- Turns a jaw spindle in a jug gripper when a cam moves; 160 a year.
- Spindle: 12 mm stainless tube with 2 mm wall. It must turn with the lever and not slip.
- Follower: a hardened 6 mm m6 pin, 24 mm long, parallel to the spindle and 38 mm above its axis. The lever holds it, and it runs in a 6.2 mm cam track.
- Axial room: 12 mm between a bush flange and the cam's face.
- A second spindle lies 36 mm away with an opposed lever. Both swing 14° toward each other from upright.
- Worst load: 206 N sideways on the pin, giving 7.8 Nm at the spindle.
- Wiped-down food hall, no lubrication.

Torque has to pass from a 6 mm pin to a thin tube within 12 mm of length. A 10 mm thick lever leaves 2 mm for running clearance. It is milled from 6061-T6, with both bores reamed in one set-up so that they stay parallel.

The hub is 20 mm across, which leaves 4 mm of wall round the tube. A 4 mm cross hole goes through hub and tube for a spring pin; 7.8 Nm over 12 mm puts 650 N on each of its two shear planes.

The head is 13 mm across, with 3.5 mm of wall round the pressed pin. With both levers swung in, their pins are 17.6 mm apart, so the heads clear each other by 4.6 mm. Straight flanks join hub and head. At the hub's edge, 206 N × 28 mm bends a section about 18 x 10 mm to roughly 10 MPa.

The part in build123d (millimetres):

```python
"""Lever."""

import math
from build123d import *

SLIP = 0.02
DOWEL_PRESS = 0.02
SPINDLE_D = 12
LEVER_T, LEVER_ARM, LEVER_HUB, LEVER_HEAD, CAM_PIN = 10, 38, 20, 13, 6
LEVER_PIN = 4
REAR = (1, 0, 0)
FRONT = (-1, 0, 0)
RIGHT = (0, 1, 0)
HANGS = (Align.CENTER, Align.CENTER, Align.MAX)


def at(way, points, toward=None):
    """Places whose z points out of the work, as a screw's does; their x points toward."""
    return [Plane(origin=p, x_dir=toward, z_dir=way).location for p in points]


def mirrored(corners):
    """The corners of one half, and their images across u = 0."""
    return [*corners, *[(-c[0], *c[1:]) for c in reversed(corners)]]


def drill(places, d, depth):
    with Locations(*places):
        Cylinder(d / 2, depth, align=HANGS, mode=Mode.SUBTRACT)


def sink(places, d, mouth):
    """A 90 degree cone from mouth down to d."""
    with Locations(*places):
        Cone(d / 2, mouth / 2, (mouth - d) / 2, align=HANGS, mode=Mode.SUBTRACT)


def seat(places, d, depth, lead=0.5):
    drill(places, d, depth)
    sink(places, d, d + 2 * lead)


with BuildPart() as lever:
    with BuildSketch(Plane.YZ):
        Circle(LEVER_HUB / 2)
        with Locations((0, LEVER_ARM)):
            Circle(LEVER_HEAD / 2)
        lean = math.asin((LEVER_HUB - LEVER_HEAD) / 2 / LEVER_ARM)
        Polygon(*mirrored([(d / 2 * math.cos(lean), v + d / 2 * math.sin(lean)) for d, v in ((LEVER_HUB, 0), (LEVER_HEAD, LEVER_ARM))]), align=None)
    extrude(amount=LEVER_T)
    seat(at(FRONT, [(0, 0, 0)]), SPINDLE_D + SLIP, LEVER_T)
    seat(at(REAR, [(LEVER_T, 0, LEVER_ARM)]), CAM_PIN - DOWEL_PRESS, LEVER_T, 0.3)
    drill(at(RIGHT, [(LEVER_T / 2, LEVER_HUB / 2, 0)]), LEVER_PIN, LEVER_HUB)

result = lever.part
```
